A towing robot holds its carts' drawbar eye between two level jaws, one above and one below, with a drop pin through all three. Design the jaw.

1. The pin is 24.6 mm in diameter. Its axis stands 57.5 mm behind the upright steel plate that carries both jaws.
2. The jaws are 45 mm apart. The eye is of 20 mm round bar, 35 mm inside.
3. The drawbar, of the same bar, swings 70° to each side. When it is level with the middle of the gap it must pitch 15° up and down anywhere in that range.
4. The pull reaches 1,200 N, in any direction of the swing, shared by two jaws.
5. The pin must drop through both by hand.
6. It is knocked by carts. Quantity: 120 a year.

The outline comes from the drawbar. Pitched 15°, a 20 mm bar reaches 22.1 mm from the gap's middle at 44 mm from the pin, and the jaw's face is at 22.5 mm. So nothing in the swing range may stick out further than 44 mm. The jaw tapers from 110 mm at the plate to a blunt nose 38 mm behind the pin, and its corners are rounded to 25 mm. Left square, they would stand 51 mm out and the bar would hit them.

The wide root gives a long weld. With the pull almost sideways, 600 N at 57.5 mm stresses it by little over 1 MPa. I use 12.7 mm S235 plate, which is far more than the pull needs.

The profile is laser cut without the pin hole. Both jaws are welded on first, and the 25 mm holes are then drilled through in line, so the pin drops freely with 0.4 mm of play.

The part in build123d (millimetres):

```python
"""Hitch jaw. The origin is on the pin's axis, in the jaw's lower face; y points backward, away from the plate that carries the jaw."""

from build123d import *

WEB = 4.76
HEAVY = 12.7
DRIVE_Y = 528
CASTER_Y = (DRIVE_Y - 420, DRIVE_Y + 290)
HITCH_Y = DRIVE_Y + 460
BAY = 190  # length of a caster bay
WALL_Y = [y + s * (BAY + WEB) / 2 for y in CASTER_Y for s in (-1, 1)]  # middles of the four plates that stand across the robot's chassis; the plate that carries the jaws is bolted to the rearmost
FRAME_REAR = WALL_Y[3] + WEB / 2
JAW_W = 110
HITCH_HOLE = 25
JAW_REACH = HITCH_Y - FRAME_REAR - HEAVY

with BuildPart() as p:
    with BuildSketch() as s:
        Polygon((-JAW_W / 2, -JAW_REACH), (JAW_W / 2, -JAW_REACH), (34, 38), (-34, 38), align=None)
        fillet(s.vertices().group_by(Axis.Y)[-1], 25)
        Circle(HITCH_HOLE / 2, mode=Mode.SUBTRACT)
    extrude(amount=HEAVY)

result = p.part
```
